A robot's arm has an opening at each end where a 35 mm cable sleeve dives inside, and at each one this part holds the sleeve's clip; that makes 600 a year. Zero is the midpoint of two M6 threads, 24 mm apart along the arm, on a pad 48 mm long and 52 wide. The sleeve's axis crosses 78 mm along the arm towards the opening and 16 mm out from the pad, in line with the threads. Its P-clip needs a flat face 20.3 mm to the side of that axis, with an M6 hole 61.2 mm along and 27.8 mm out. Allow for a 50 N pull in any direction from the moving loop.

The pad and the clip's face stand square to each other, which makes this an angle: one piece of 5 mm steel, laser-cut and bent once.

The foot is as long as the pad, 48 mm, and takes both screws. The upright's inner face stands 20.3 mm to the side, so the sleeve runs in line with the threads. From the foot a tongue reaches 84 mm along the arm to carry the clip.

The tongue starts 12 mm out from the pad. The bend's outer radius is 6.5 + 5 = 11.5 mm, so the cut stays in flat metal and, at the tongue, the bend ends cleanly with the foot. The die sets the upright's height at the back end: this radius in 5 mm steel takes a V die about 40 mm wide, which needs a flange of 28 mm. An upright that fell to 18 mm there would be 10 mm short and drop into the die, so its back corner stands 30 mm out from the pad.

A sideways pull bends the tongue most where it leaves the foot, 54 mm from the sleeve's axis. There it is 23.6 mm high, and 50 × 54 / (23.6 × 5² / 6) = 27 MPa, low enough for endless small loads. Tumbling and powder coat dull the edges beside the sleeve.

CAD program (CadQuery, mm):

```python
"""Harness bracket."""

import math
import cadquery as cq

CLEAR = {3: 3.4, 4: 4.5, 5: 5.5, 6: 6.6, 8: 9, 10: 11, 12: 13.5, 16: 18}
SLEEVE_D = 35
PAD_HOLES = 24
CLIP_ALONG, CLIP_OUT, CLIP_ANGLE = 78, 16, 35  # where the harness passes each bracket
CLIP_T = 1
CLIP_LINER = 1.8
CLIP_HX = 20.5
EAR_T, EAR_BEND = 5, 6.5
EAR_FOOT, EAR = 16, [(-24, -1), (24, -1), (24, 12), (84, 12), (84, 38), (44, 38), (-24, 30)]  # (along, out); the back end is high enough for the bending die


def polar(r, angle):
    return r * math.cos(math.radians(angle)), r * math.sin(math.radians(angle))


def about(centre, points):
    return [(centre[0] + u, centre[1] + v) for u, v in points]


PAD_POINTS = [(0, -PAD_HOLES / 2), (0, PAD_HOLES / 2)]
CLIP_RISE = SLEEVE_D / 2 + CLIP_LINER + CLIP_T
CLIP_SCREW = about((CLIP_ALONG, CLIP_OUT), [polar(CLIP_HX, 180 - CLIP_ANGLE)])

outer, top = CLIP_RISE + EAR_T, max(p[1] for p in EAR) + 1

side = (
    cq.Workplane("YZ")
    .polyline(EAR)
    .close()
    .extrude(100, both=True)
    .edges(cq.selectors.NearestToPointSelector((0, 44, 38)))
    .fillet(6)
    .edges("|X and >Y")
    .fillet(3)
    .edges("|X and <Y")
    .edges(">Z")
    .fillet(3)
)

bent = (
    cq.Workplane("XZ")
    .moveTo(-EAR_FOOT, 0)
    .lineTo(outer - EAR_BEND - EAR_T, 0)
    .tangentArcPoint((outer, EAR_BEND + EAR_T), relative=False)
    .lineTo(outer, top)
    .lineTo(CLIP_RISE, top)
    .lineTo(CLIP_RISE, EAR_T + EAR_BEND)
    .tangentArcPoint((CLIP_RISE - EAR_BEND, EAR_T), relative=False)
    .lineTo(-EAR_FOOT, EAR_T)
    .close()
    .extrude(100, both=True)
    .intersect(side)
)

foot_holes = (
    cq.Workplane("XY", origin=(0, 0, EAR_T))
    .pushPoints(PAD_POINTS)
    .circle(CLEAR[6] / 2)
    .extrude(-EAR_T)
)
upright_holes = (
    cq.Workplane("YZ", origin=(outer, 0, 0))
    .pushPoints(CLIP_SCREW)
    .circle(CLEAR[6] / 2)
    .extrude(-EAR_T)
)

result = bent.cut(foot_holes).cut(upright_holes)
```
